Each of our robot's eyes is a small board camera behind a sheet-metal plate. This ring goes in front of the plate, frames the lens like an iris, and takes the pressure of the lock ring that clamps camera and plate together.

From the plate's front face, on the lens axis: the lens barrel has an M12 x 0.5 thread that reaches 8 mm forward. The lock ring runs on it; it is 16.5 mm in diameter and 2.5 mm thick, needs its full thread, and is turned by hand from the front. The plate has a slot on either side of the lens, with inner edges 13 mm from the axis, and both must stay uncovered.

The fitter has to keep this ring from turning while tightening. The eye should look dark. It is moved by a micro servo, so keep it light. Indoor use, 200 a year.

Dark, light and round points to black acetal rod: the colour goes through, so it needs no paint, and it turns cleanly in one set-up.

The outside is 25 mm, which stops 0.5 mm short of the slots. The bore is 12.2 mm, a loose fit over the lens thread.

Thickness is set by the thread. The ring is 6 mm thick, with a recess 18 mm wide and 1.5 mm deep in its front. The lock ring therefore seats at 4.5 mm and ends at 7 mm, wholly on the 8 mm of thread. It is sunk enough to look like part of the eye, yet stands 1 mm proud for the fingers.

The lock ring would drag a smooth ring round with it. Ten shallow flutes, milled 0.7 mm deep into the rim, give the other hand a grip, and they leave the bearing face behind the lock ring whole. The outer edges have 0.4 mm chamfers.

The model, in FreeCAD:

```python
"""Eye ring."""

import FreeCAD as App
import Part
from FreeCAD import Vector

CHAMFER = 0.4
EYE_RING_D = 25
EYE_RING = 6
EYE_RING_BORE = 12.2
EYE_RING_RECESS = (18, 1.5)
EYE_FLUTES, EYE_FLUTE_D, EYE_FLUTE_DEPTH = 10, 8, 0.7  # the grip round the ring

part = Part.makeCylinder(EYE_RING_D / 2, EYE_RING)
part = part.makeChamfer(CHAMFER, [e for e in part.Edges if isinstance(e.Curve, Part.Circle)])

bore = Part.makeCylinder(EYE_RING_BORE / 2, EYE_RING)
recess = Part.makeCylinder(
    EYE_RING_RECESS[0] / 2, EYE_RING_RECESS[1], Vector(0, 0, EYE_RING - EYE_RING_RECESS[1])
)
part = part.cut(bore).cut(recess)

flute = Part.makeCylinder(
    EYE_FLUTE_D / 2, EYE_RING, Vector((EYE_RING_D + EYE_FLUTE_D) / 2 - EYE_FLUTE_DEPTH, 0, 0)
)
for i in range(EYE_FLUTES):
    part = part.cut(flute.rotated(Vector(0, 0, 0), Vector(0, 0, 1), i * 360 / EYE_FLUTES))

result = part.removeSplitter()
Part.show(result)
```
